In a robot leg, this piece turns with the sideways-swing actuator and carries the thigh's actuator and a tied cable. Take the crossing of the two axes as datum, x along the first away from the torso and z along the second, outward: the first actuator's flange ends at x = -51 with four M4 threads on a 24 mm circle; the second is a 64 mm can with its face at z = 14, four M3 threads on 54 mm and a turning 34 mm flange 5 mm proud, and covers are screwed on at x = -41.5, z = ±34, by 2.9 mm tapping screws along y, of which the outer passes through this piece and the inner bites in it. The cable is 4.5 mm thick and is tied just under z = 14, 38 mm from the z axis and 55° from x, to one side or the other according to the leg. Sideways swing must stop at 35° against torso posts, 8 mm across, 31.5 mm from the x axis and 47.1° above and below level on the outward side, reaching to x = -48; thigh swing must stop at ±70° against two 7.6 mm lugs at 22 mm radius, which turn with the flange and reach from z = 19 up to a floor at z = 22. The foot brings 52.5 N at z = 87, either actuator 12 N·m; 20,000 a year.

Two faces at right angles, with stops on both axes, make a die casting in A380 aluminium; its back is milled true and the holes drilled.

The back is 6 mm thick and 38 mm wide, with a 4 mm wall along each edge, so it works as a channel. It runs into a 4 mm plate that widens to 65 mm over the can. Four M4 screws hold the back; at 12 N·m each takes 12,000 / (4 x 12) = 250 N. All heads are countersunk; those in the plate lie 1 mm under parts that turn with the second flange.

Ears run out to z = ±39.5. They are 5.2 mm thick because 2 x 31.5 x sin 12.1° - 8 = 5.2, which makes the outer one meet the posts at 35°. They also take the cover screws.

Two lugs of 7.6 mm on the plate end the thigh's swing. Slotted eyes beside them hold the tied cable.

The model, in CadQuery:

```python
"""Hip bracket."""

import cadquery as cq
from math import cos, radians, sin, tan

DRAFT = 1
CLEAR = {3: 3.4, 4: 4.5}  # clearance holes for M3 and M4
SINK = {3: 6.72, 4: 8.96}  # countersinks for ISO 10642
PILOT = 2.4
STOCK = 0.8  # left on cast faces that are machined
SUPPORT_X = 120.5
HIP_X = 176.5
CAN_D = 64
CAN_PCD = 54
FLANGE_D, FLANGE_H, FLANGE_PCD = 34, 5, 24
PITCH_SWING = 70
HIP_SCREWS = [(-41.5, 34), (-19, -34), (19, -34)]  # the first passes through the bracket's outer ear
EAR_SCREW = (-41.5, -34)  # bites in the inner ear and holds only the lower cover, since a cable swings above that ear
BRACKET_X = SUPPORT_X + FLANGE_H - HIP_X
BRACKET_Z, BRACKET_T, BRACKET_W, BRACKET_BACK, EAR_T = 14, 4, 38, 6, 5.2
LUG_AT = 22
LUG_H = 3
LUG_D = 2 * LUG_AT * sin(radians(90 - PITCH_SWING) / 2)
LOOP_R = 38
LOOP_FIXED = 55
TIE_H = 4


def ring(pcd, count=4, first=45):
    angles = [radians(first + 360 * k / count) for k in range(count)]
    return [(pcd / 2 * cos(a), pcd / 2 * sin(a)) for a in angles]


BRACKET_TOP = BRACKET_Z + BRACKET_T
EAR_REACH, EAR_DRAFT = HIP_SCREWS[0][1] + 5.5, 0.6
EAR_HOLES = [(HIP_SCREWS[0], CLEAR[3]), (EAR_SCREW, PILOT + 0.1)]


def tie_eyes(angles, top, under):
    """Slotted lugs, under which the knee's lead is tied."""
    slot = (
        cq.Workplane("XY", origin=(0, 0, under))
        .moveTo(LOOP_R - 1.8, 0)
        .rect(1.7, 4)
        .extrude(TIE_H, taper=2)
    )
    eye = (
        cq.Workplane("XY", origin=(0, 0, top))
        .moveTo(LOOP_R + 1.6 - 8 / 2, 0)
        .rect(8, 9)
        .extrude(under - top, taper=2)
        .cut(slot)
    )
    return [eye.rotate((0, 0, 0), (0, 0, 1), angle) for angle in angles]


def bracket_casting():
    """The torso lies toward -x."""
    back = BRACKET_X - STOCK - 0.5
    bracket = (
        cq.Workplane("XY", origin=(0, 0, BRACKET_TOP))
        .circle(CAN_D / 2 + 0.5)
        .extrude(-BRACKET_T, taper=DRAFT)
        .polyline([(back, -BRACKET_W / 2), (-10, -CAN_D / 2 + 1.5), (-10, CAN_D / 2 - 1.5), (back, BRACKET_W / 2)])
        .close()
        .extrude(-BRACKET_T, taper=DRAFT)
    )
    # the back, with a side wall at each edge
    depth = BRACKET_TOP + FLANGE_D / 2 - 1
    wall_y = (BRACKET_W - 4) / 2
    bracket = (
        bracket.moveTo(back, 0)
        .rect(BRACKET_X + BRACKET_BACK - back, BRACKET_W, centered=(False, True))
        .extrude(-depth, taper=DRAFT)
        .pushPoints([(back, -wall_y), (back, wall_y)])
        .rect(-back - 30, 4, centered=(False, True))
        .extrude(-depth, taper=DRAFT)
    )
    for way in (-1, 1):  # ears, equally thick at the covers' screws
        thickness = EAR_T + 2 * abs(way * HIP_SCREWS[0][1] - BRACKET_TOP) * tan(radians(EAR_DRAFT))
        bracket = (
            bracket.moveTo(back, 0)
            .rect(-back - 36, thickness, centered=(False, True))
            .extrude(way * EAR_REACH - BRACKET_TOP, taper=EAR_DRAFT)
        )
    for eye in tie_eyes((-LOOP_FIXED, LOOP_FIXED), BRACKET_TOP, BRACKET_Z):
        bracket = bracket.union(eye)
    bracket = (
        bracket.pushPoints(ring(2 * LUG_AT, 2, 90))
        .circle((LUG_D + 0.1) / 2)
        .extrude(LUG_H + 0.5, taper=3)
    )
    bore_r = (FLANGE_D + 1) / 2
    bore = cq.Solid.makeCone(
        bore_r,
        bore_r + BRACKET_T * tan(radians(5)),
        BRACKET_T,
        cq.Vector(0, 0, BRACKET_TOP),
        cq.Vector(0, 0, -1),
    )
    return bracket.cut(cq.Workplane(obj=bore))


def bracket_seats():
    """Where the heads of the four screws into the roll actuator lie, on the drafted inside of the back."""
    return [(BRACKET_X + BRACKET_BACK - (BRACKET_TOP - z + 5) * tan(radians(DRAFT)), y, z) for y, z in ring(FLANGE_PCD)]


bracket = bracket_casting().cut(
    cq.Workplane("YZ", origin=(BRACKET_X, 0, 0)).rect(100, 100).extrude(-10)
)

# countersunk hole along x, with room for the head in front of its seat
hole_r, head_r = CLEAR[4] / 2, SINK[4] / 2
screw = (
    cq.Workplane("XY")
    .polyline([
        (-BRACKET_BACK, 0),
        (-BRACKET_BACK, hole_r),
        (hole_r - head_r, hole_r),
        (0, head_r),
        (BRACKET_BACK, head_r),
        (BRACKET_BACK, 0),
    ])
    .close()
    .revolve(360, (0, 0), (1, 0))
)
for seat in bracket_seats():
    bracket = bracket.cut(screw.translate(seat))

bracket = (
    bracket.copyWorkplane(cq.Workplane("XY", origin=(0, 0, BRACKET_TOP)))
    .pushPoints(ring(CAN_PCD))
    .cskHole(CLEAR[3], SINK[3], 90)
)

for spot, d in EAR_HOLES:
    bracket = bracket.cut(
        cq.Workplane("XZ").moveTo(*spot).circle(d / 2).extrude(EAR_T, both=True)
    )

result = bracket
```
